The piston links ball nut and rod in an electric cylinder, keeps both from turning and steadies the rod in the barrel. Datum: its front face.

- Rod: 19.92 mm outside, its shoulder at 2.5 mm, followed by a 17 mm tail with M18 x 1.
- Ball nut: shoulder at 30.5 mm, M20 x 1 nose 10 mm long in front of it, body 25.5 mm across and 26 mm long behind. It must be locked. A 3.2 mm hole in its body for a hook spanner, at 53.5 mm, must stay free.
- Barrel: 32 mm bore with two opposed slots, 5.3 mm wide.
- Front bumper: rubber ring 31.8 x 25 mm, which the front face strikes with about 4,000 N if the drive fails at full speed.
- To carry: a slit magnet ring 30 x 24 x 4; a slit band 31.9 x 28.9 x 8, as far back as possible; two plastic shoes, 33 x 5 mm with round ends and 4.2 mm high, their tops 17.8 mm from the axis.
- Thrust 2,100 N both ways, torque 2 Nm.
- Greased and enclosed. 400 a year.

Thrust is no problem for aluminium here: the weakest section, under the magnet's groove, has 198 mm² and carries 2,100 N at 11 MPa. The front bumper asks more: its 4,000 N meet the 2 mm collar before that groove about 2 mm outside the groove's floor, and bend it with 160 MPa. 6061-T6 yields at 240 MPa, so the collar holds, but it must not get thinner. So the piston is turned from 6061-T6. Outside, grooves and nut seat are cut in one chucking, to keep the band true to the nut.

The rod screws in from the front and the nut from the rear, each with a plain seat that centres it. An M4 set screw at 23 mm locks the nut's nose.

To put the band far back, a 20 mm skirt reaches over the nut's body with 0.06 mm of play. The band's groove starts at 41 mm. The skirt ends before the nut does, so it adds no length, and stops 1.4 mm short of the spanner's hole. The magnet's groove lies near the front.

The shoe pockets are milled 0.06 mm narrower than the shoes, which are pressed in. Their floors leave only 0.8 mm above the skirt's bore.

CAD program (CadQuery, mm):

```python
"""Piston."""

import cadquery as cq

LEAD_IN, EDGE = 0.5, 0.3
BORE = 32  # the barrel's bore, H8
TAIL_D = 18
ROD_SEAT_D, ROD_SEAT_LEN = 20, 2.5  # centres the rod in the piston
RELIEF_W = 2
RELIEF_OVER = 0.4
PISTON_D, PISTON_BODY, SKIRT_LEN, SKIRT_PLAY = 31, 30.5, 20, 0.06  # the skirt reaches over the ball nut
PISTON_LEN = PISTON_BODY + SKIRT_LEN
BAND_D = BORE - 0.1
BAND_T = 1.5
BAND_W = 8
BAND_FROM = 41.1
SHOE_LEN = 33
SHOE_W = 5
SHOE_FLOOR = 13.6
SHOE_AT = 23.6
SHOE_GRIP = 0.06
SHOE_PLAY = 0.1
MAGNET_BORE = 24
MAGNET_T = 4
MAGNET_PLAY = 0.15
MAGNET_FROM = 2
PISTON_SCREW_D = 4
PISTON_SCREW_AT = 23
NUT_D = 25.5
NUT_THREAD = 20
NUT_NOSE = 10


def half_section(outside, inside):
    """The face to revolve about z between two outlines that run the same way."""
    corners = [(d / 2, z) for d, z in outside + inside[::-1]]
    return cq.Workplane("XZ").polyline(corners).close()


def pin_outline(d, start, end, edge=EDGE):
    return [(d - 2 * edge, start), (d, start + edge), (d, end - edge), (d - 2 * edge, end)]


def bore_outline(d, start, end, edge=EDGE):
    return [(d + 2 * edge, start), (d, start + edge), (d, end - edge), (d + 2 * edge, end)]


def ring(d, bore, z=0):
    return cq.Workplane("XY", origin=(0, 0, z)).circle(d / 2).circle(bore / 2)


MAGNET_GROOVE = (MAGNET_BORE, MAGNET_FROM, MAGNET_FROM + MAGNET_T + MAGNET_PLAY)
BAND_GROOVE = (BAND_D - 2 * BAND_T, BAND_FROM - 0.1, BAND_FROM + BAND_W + 0.1)
PISTON = pin_outline(PISTON_D, 0, PISTON_LEN, LEAD_IN)
PISTON_RELIEF = PISTON_BODY - NUT_NOSE - RELIEF_W
ROD_SEAT = [*bore_outline(ROD_SEAT_D, 0, 0)[:2], (ROD_SEAT_D, ROD_SEAT_LEN)]
NUT_SEAT = [(NUT_D + SKIRT_PLAY, PISTON_BODY), *bore_outline(NUT_D + SKIRT_PLAY, 0, PISTON_LEN, LEAD_IN)[2:]]


def shoe_pocket(side):
    plane = cq.Plane(origin=(0, side * SHOE_FLOOR, SHOE_AT), xDir=(0, 0, 1), normal=(0, side, 0))
    return cq.Workplane(plane).slot2D(SHOE_LEN + SHOE_PLAY, SHOE_W - SHOE_GRIP)


inside = [
    *ROD_SEAT, (TAIL_D, ROD_SEAT_LEN), (TAIL_D, PISTON_RELIEF), (NUT_THREAD + RELIEF_OVER, PISTON_RELIEF),
    (NUT_THREAD + RELIEF_OVER, PISTON_RELIEF + RELIEF_W), (NUT_THREAD, PISTON_RELIEF + RELIEF_W), (NUT_THREAD, PISTON_BODY), *NUT_SEAT]
piston = half_section(PISTON, inside).revolve(360, (0, 0, 0), (0, 1, 0))
for floor, start, end in (MAGNET_GROOVE, BAND_GROOVE):
    piston = piston.cut(ring(BORE, floor, start).extrude(end - start))
for side in (1, -1):
    piston = piston.cut(shoe_pocket(side).extrude(BORE / 2))
screw_hole = cq.Workplane("YZ").center(0, PISTON_SCREW_AT).circle(PISTON_SCREW_D / 2).extrude(BORE / 2)
piston = piston.cut(screw_hole)

result = piston
```
